Wanted: the nozzle of an air-displacement pipette, which carries the disposable tip and holds the air chamber and rod seal. All heights are in mm from its lower end, on the piston's axis.

The tip's cone is fixed: 4.15 across at 0, 4.65 at 3.2, 4.8 at 7.8, 5.1 at 8.2. The top seats under a frame at 121.5, with M3 threads at (±11, −2).

A 3.5 mm piston enters from above; its end moves between 51 and 107. From 121.5 down, the bore must take a bush collar (6.92 x 1.8), a spring (5.7 x 6, 8.5 N), and a 3.5 x 1.5 O-ring between two rings of 5.8 x 2.

An ejector sleeve slides outside. Its bore is 5.7 at 16 to 18, then 7.4 at 20, opening 0.65° a side; its top stops at 118.5. Its two 3.2 mm prongs pass at (±4, 8.6).

Loads at the end: 20 N up, 5 N sideways. Water and ethanol vapour. 3,000 a year.

Vapour, a slim stem and a long bore point to glass-filled PPS, moulded round a stepped core pin. It parts at the flange's top, so no line crosses cone or gland.

Because the seal grips the rod, the chamber need not be parallel. It opens from 4.0 mm at height 50 to 5.0 at 108, which is the pin's draft. The airway below starts at 1.6 mm to keep dead air small. At the O-ring the gland is 6.0 mm, which squeezes the cord 17%. A 7 mm recess takes the bush's collar and centres the nozzle.

Outside, the stem grows from 7.0 to 9.2 mm at the sleeve's own taper, leaving about 0.2 mm a side at rest. The 5 N knock gives 592 N mm under the flange, or 10 MPa, and a 0.8 mm fillet eases that corner. The flange is 3 mm thick, with two ears for the screws that leave the prongs' path free.

CAD program (build123d, mm):

```python
"""Nozzle."""

from math import atan2, degrees, hypot, radians, tan
from build123d import *

CONE = [(4.15, 0), (4.65, 3.2), (4.8, 7.8), (5.1, 8.2)]  # diameter, height
CONE_EDGE, NECK_TOP = 0.6, 19
NECK_D, TIP_SEAT = CONE[-1]
NOZZLE_L, STEM_D, STEM_Z, STEM_R = 121.5, 7, 22, 0.8
FLANGE_T, FLANGE_D, FLANGE_EAR, FLANGE_SCREW = 3, 13, 8, (11, -2)
FLANGE_SCREWS = [(side * FLANGE_SCREW[0], FLANGE_SCREW[1]) for side in (-1, 1)]
PIN_DRAFT = 0.5
IDLE, EJECT, OVERRUN = 5.5, 14, 1.5  # down to the prongs, on with the sleeve, and to spare before the stop
EJECTED = -(IDLE + EJECT)
LOWEST = EJECTED - OVERRUN
PISTON_END = 72
PRELOAD_L = 6
GLAND_D = 6
SEAL_W = 1.7
RETAINER_L = 2
RECESS_D = 7
RECESS_L = 2
BUSH_COLLAR_L = 1.8
SEAL_SPRING_Z = NOZZLE_L - BUSH_COLLAR_L - PRELOAD_L
SEAL_Z = SEAL_SPRING_Z - RETAINER_L - SEAL_W / 2
GLAND_Z = SEAL_Z - SEAL_W / 2 - RETAINER_L
CHAMBER_Z = PISTON_END + LOWEST - 1
BORES = [(1.6, 0, CHAMBER_Z - 1), (4, CHAMBER_Z, GLAND_Z)]  # air way and chamber: smallest diameter, from, to
SLEEVE_DRAFT = 0.65
M3_CLEAR = 3.4


def flare(d, length, draft):
    """The radius of a drafted round of diameter d, a length further on."""
    return d / 2 + length * tan(radians(draft))


def turned(points, rounds=()):
    """An outline of (radius, z) revolved about z; rounds are (index of a corner, radius)."""
    with BuildPart() as piece:
        with BuildSketch(Plane.XZ) as outline:
            with BuildLine():
                Polyline(*points, close=True)
            make_face()
            for corner, radius in rounds:
                fillet(outline.vertices().sort_by_distance((*points[corner], 0))[0], radius)
        revolve(axis=Axis.Z)
    return piece.part


def eared(hub, ear, places):
    """A flange outline: a hub joined by tangents to an ear at each place."""
    with BuildSketch() as outline:
        Circle(hub / 2)
        for x, y in places:
            reach = hypot(x, y)
            lean = (hub - ear) / 2 / reach
            rise = (1 - lean**2) ** 0.5
            Polygon((hub / 2 * lean, -hub / 2 * rise), (reach + ear / 2 * lean, -ear / 2 * rise), (reach + ear / 2 * lean, ear / 2 * rise),
                    (hub / 2 * lean, hub / 2 * rise), align=None, rotation=degrees(atan2(y, x)))
        with Locations(*places):
            Circle(ear / 2)
    return outline.sketch


def nozzle_bore():
    """The air way as (radius, z), from the nozzle's end up through chamber, gland and recess."""
    points, recess_z = [], NOZZLE_L - RECESS_L
    for d, start, end in BORES:
        points += [(d / 2, start), (flare(d, end - start, PIN_DRAFT), end)]
    points += [(flare(GLAND_D, z - SEAL_Z, PIN_DRAFT), z) for z in (GLAND_Z, recess_z - 1)]
    return points + [(RECESS_D / 2, recess_z), (flare(RECESS_D, RECESS_L, PIN_DRAFT), NOZZLE_L)]


flange_z = NOZZLE_L - FLANGE_T
outside = [*((d / 2, z) for d, z in CONE), (flare(NECK_D, NECK_TOP - TIP_SEAT, PIN_DRAFT), NECK_TOP), (STEM_D / 2, STEM_Z),
           (flare(STEM_D, flange_z - STEM_Z, SLEEVE_DRAFT), flange_z)]
with BuildPart() as nozzle:
    add(turned([(0, 0), *outside, (0, flange_z)], rounds=[(1, CONE_EDGE)]))
    with BuildSketch(Plane.XY.offset(NOZZLE_L)):
        add(eared(FLANGE_D, FLANGE_EAR, FLANGE_SCREWS))
    extrude(amount=-FLANGE_T, taper=PIN_DRAFT)
    fillet(nozzle.faces().filter_by(Axis.Z).sort_by(Axis.Z)[-2].inner_wires().edges(), STEM_R)
    add(turned([(0, 0), *nozzle_bore(), (0, NOZZLE_L)]), mode=Mode.SUBTRACT)
    with Locations(*[(x, y, NOZZLE_L) for x, y in FLANGE_SCREWS]):
        Hole(M3_CLEAR / 2, FLANGE_T)

result = nozzle.part
```
